Three folding legs hang on this fixed part at the rear of a pipe probe; 40 a year are needed.

Datum is the probe's axis and the mounting flange's face. The flange is 50 mm across, with a 25.95 mm boss 17 mm long. It has three M5 threads on a 39 mm circle, in line with the legs, and a 4 mm dowel standing 6 mm out at radius 16.5, 60 degrees from the top leg. A sliding sleeve lands on the opposite face round the boss, so nothing may stand out there.

The legs stand at 0, 120 and 240 degrees. Each pivots on a tangential axis at radius 172 mm, 7.5 mm from the flange's face, on two 6 mm bushes with 0.5 mm lips. The leg's fork is 23.2 mm wide inside.

A 5 mm sensor lead crosses the hub beside the dowel, under a flat strip with M3 screws 49 mm apart. A snag can put 1.5 kN along the axis and 1.9 kN radially on one pivot. Wet and silty.

The snag decides the thickness. An arm 22 mm wide and 15 mm thick sees 1,500 N × 118 mm / 825 mm³ = 215 MPa where it meets the hub, and the radial force adds 6 MPa. 6061-T6 yields at about 240 MPa, so there is little to spare, and 6 mm fillets ease the corners.

With constant thickness, the outline can be laser cut from 15 mm plate, but 1 mm oversize all round. A cut edge this thick strays by several tenths of a millimetre, more than the fork's play, so the outline is then milled to size. The centre bore with its notch, pivot bores and screw holes are machined, the arms' tips are rounded on the countersunk side, and the part is anodised. The 22 mm arm and two bush lips make 23 mm, which leaves 0.2 mm in the fork.

The M5 holes are countersunk, so the sleeve lands on a flat face. A 4.2 mm notch in the 26 mm bore fits over the dowel and sets the angle.

The lead lies in a notch 4.6 mm deep in the hub's flat edge, so the strip squeezes it by 0.4 mm. An equal notch 28 mm away is free for another lead. The M3 threads lie outside both.

The part in CadQuery (millimetres):

```python
"""Odometer spider. The fixed spider of the rear unit: one of two notches takes the lead under a clamp strip, and one in the bore takes the dowel.
The origin is on the probe's axis at mid-thickness, 7.5 mm from the flange's face; z points away from the flange, and y to the top leg."""

import math
import cadquery as cq

LEG_ANGLES = (0, 120, 240)                  # from the top leg, anticlockwise about z
ROOT_R = 172
BUSH_D = 6
ARM_W, ARM_R, ARM_ROUND, HUB_FLAT, HUB_FILLET = 22, 180, 6, 35.5, 6         # each tip is rounded toward its link
SPIDER_T = 15                               # one arm bears the whole pull of 1.5 kN
ARM_ANGLES = tuple(90 + angle for angle in LEG_ANGLES)
SPIDER_HOLE = 5.5
SPIDER_SINK = 11.2
KEY_R, KEY_SLOT = 16.5, 4.2                 # a notch in the odometer spider's bore, on the clamp's side
CLAMP_ANGLE = 150
CLAMP_SCREWS = 49
NOTCH_W, NOTCH_DEEP, NOTCH_PITCH, NOTCH_R = 12, 4.6, 28, 2.1                # the strip squeezes the lead by 0.4
CLAMP_TAP, CLAMP_DRILL = 7.5, 9
BOSS_D = 26
SPIDER_PCD = 39


def radial(angle, r, z):
    """A plane at radius r whose normal points outward."""
    x, y = math.cos(math.radians(angle)), math.sin(math.radians(angle))
    return cq.Plane(origin=(r * x, r * y, z), xDir=(0, 0, 1), normal=(x, y, 0))


def drilled(d, depth, core=None):
    """A blind hole down from z = 0 with the drill's point; a tapped one stands at its major diameter to its own depth, and below that goes on as core = (diameter, depth)."""
    point_d, point_z = core or (d, depth)
    steps = [(d, -depth), (point_d, -depth), (point_d, -point_z)] if core else [(d, -depth)]
    corners = [(0, 0), (d, 0), *steps, (0, -point_z - 0.3 * point_d)]
    return (
        cq.Workplane("XZ")
        .polyline([(d / 2, z) for d, z in corners])
        .close()
        .revolve(360, (0, 0, 0), (0, 1, 0))
    )


def spider_corners():
    """The outline, anticlockwise: four corners an arm."""
    root = (HUB_FLAT - ARM_W / 2 * math.cos(math.radians(30))) / math.sin(math.radians(30))
    arm = [(ARM_W / 2, root), (ARM_W / 2, ARM_R), (-ARM_W / 2, ARM_R), (-ARM_W / 2, root)]
    corners = []
    for angle in LEG_ANGLES:
        c, s = math.cos(math.radians(angle)), math.sin(math.radians(angle))
        corners += [(x * c - y * s, x * s + y * c) for x, y in arm]
    return corners


def spider(bore):
    body = (
        cq.Workplane("XY")
        .polyline(spider_corners())
        .close()
        .extrude(SPIDER_T / 2, both=True)
        .edges("|Z")
        .filter(lambda e: math.hypot(e.Center().x, e.Center().y) < ARM_R / 2)
        .fillet(HUB_FILLET)
        .edges(">Z")
        .filter(lambda e: math.hypot(e.Center().x, e.Center().y) > ROOT_R)
        .fillet(ARM_ROUND)
        .faces(">Z")
        .workplane(origin=(0, 0, 0))
        .hole(bore)
        .edges("%CIRCLE")
        .filter(lambda e: abs(e.radius() - bore / 2) < 0.01)
        .chamfer(0.3)
    )
    # reamed H7 for the pivot bushes
    bush = cq.Workplane("YZ", origin=(0, ROOT_R, 0)).circle(BUSH_D / 2).extrude(ARM_W, both=True)
    for angle in LEG_ANGLES:
        body = body.cut(bush.rotate((0, 0, 0), (0, 0, 1), angle))
    return body


def screwed_spider(bore, circle):
    return (
        spider(bore)
        .faces(">Z")
        .workplane(origin=(0, 0, 0))
        .polarArray(circle / 2, ARM_ANGLES[0], 360, len(ARM_ANGLES))
        .cskHole(SPIDER_HOLE, SPIDER_SINK, 90)
    )


notches = (
    cq.Workplane("XY")
    .pushPoints([(HUB_FLAT, -NOTCH_PITCH / 2), (HUB_FLAT, NOTCH_PITCH / 2)])
    .box(2 * NOTCH_DEEP, NOTCH_W, 2 * SPIDER_T)
    .edges("|Z")
    .fillet(NOTCH_R)
    .rotate((0, 0, 0), (0, 0, 1), CLAMP_ANGLE)
)
key = (
    cq.Workplane("XY")
    .center(KEY_R / 2, 0)
    .slot2D(KEY_R + KEY_SLOT, KEY_SLOT)
    .extrude(SPIDER_T, both=True)
    .rotate((0, 0, 0), (0, 0, 1), CLAMP_ANGLE)
)
tapped = drilled(3, CLAMP_TAP, (2.5, CLAMP_DRILL)).val()
screws = (
    cq.Workplane(radial(CLAMP_ANGLE, HUB_FLAT, 0))
    .pushPoints([(0, -CLAMP_SCREWS / 2), (0, CLAMP_SCREWS / 2)])
    .eachpoint(lambda loc: tapped.moved(loc), useLocalCoordinates=True)
)

result = screwed_spider(BOSS_D, SPIDER_PCD).cut(notches).cut(key).cut(screws)
```
